Two parallel plates carry a gripper finger. This post joins them at one corner and is the pivot for two links between them.

- The plates must stand 17 mm apart, to match the standoffs in the finger.
- One M3 screw passes through plates and post and is drawn tight with a nut.
- Next to the inner face of each plate is a nylon washer, 1 mm thick with a 4.1 mm bore, and then a link, 2.5 mm thick with a 4.2 mm hole.
- Each link needs 0.2 mm of end play and must turn freely with the screw tight.
- A link may push sideways with 226 N.
- The post can go in either way up.

Quantity: 2,000 a year.

The post's length sets the plates' distance, so it is 17 mm from end to end and the screw clamps the plates on its faces. The links never feel the screw.

Each end has a journal 3.7 mm long, which takes washer, link and 0.2 mm of play. At 4.15 mm it is 0.05 mm under the link's hole and a light push fit in the washer.

Between the journals the body is 7 mm in diameter and 9.6 mm long. Its shoulders stand 1.4 mm beyond the link's hole all round and keep each link beside its plate. Both ends are alike, so the post cannot be fitted upside down.

I turn it from 8 mm free-cutting steel bar, both journals in one chucking so that the two links share an axis, and blacken it. The bore is 3.1 mm, and small lead-ins help the links on.

The model, in CadQuery:

```python
"""Link post. It spaces the carrier plates, and carries the far ends of both outer links between them."""

import cadquery as cq

PLAY = 0.1  # at each face that slides
PIVOT_D = 4.2  # reamed, for the journals of the posts
SCREW_D = 3.1  # close on an M3 screw
LINK_T = 2.5
CARRIER_GAP = 17  # between a pair: the length of the link post and of the finger's standoffs
PIVOT_WASHER = (4.1, 7, 1)  # a push fit on its journal
JOURNAL_D = PIVOT_D - 0.05
LEAD_L, LEAD_R = 0.3, 0.08  # lead-in of each journal
LINK_POST_D = 7
LINK_JOURNAL = LINK_T + 2 * PLAY
END_JOURNAL = LINK_JOURNAL + PIVOT_WASHER[2]
LINK_POST = [(JOURNAL_D, END_JOURNAL), (LINK_POST_D, CARRIER_GAP - 2 * END_JOURNAL), (JOURNAL_D, END_JOURNAL)]


def height(steps):
    return sum(length for _, length in steps)


def post_section(steps):
    """Half the section of a post that stands on z = 0, with a lead-in at each end."""
    corners = [(d / 2, height(steps[:k + end])) for k, (d, _) in enumerate(steps) for end in (0, 1)]
    (foot, _), (head, top) = corners[0], corners[-1]
    points = [(0, 0), (foot - LEAD_R, 0), (foot, LEAD_L), *corners[1:-1], (head, top - LEAD_L), (head - LEAD_R, top), (0, top)]
    return cq.Workplane("XZ").polyline(points).close()


section = post_section(LINK_POST)
post = section.revolve(360, (0, 0), (0, 1)).faces(">Z").workplane(origin=(0, 0, 0)).hole(SCREW_D)

result = post
```
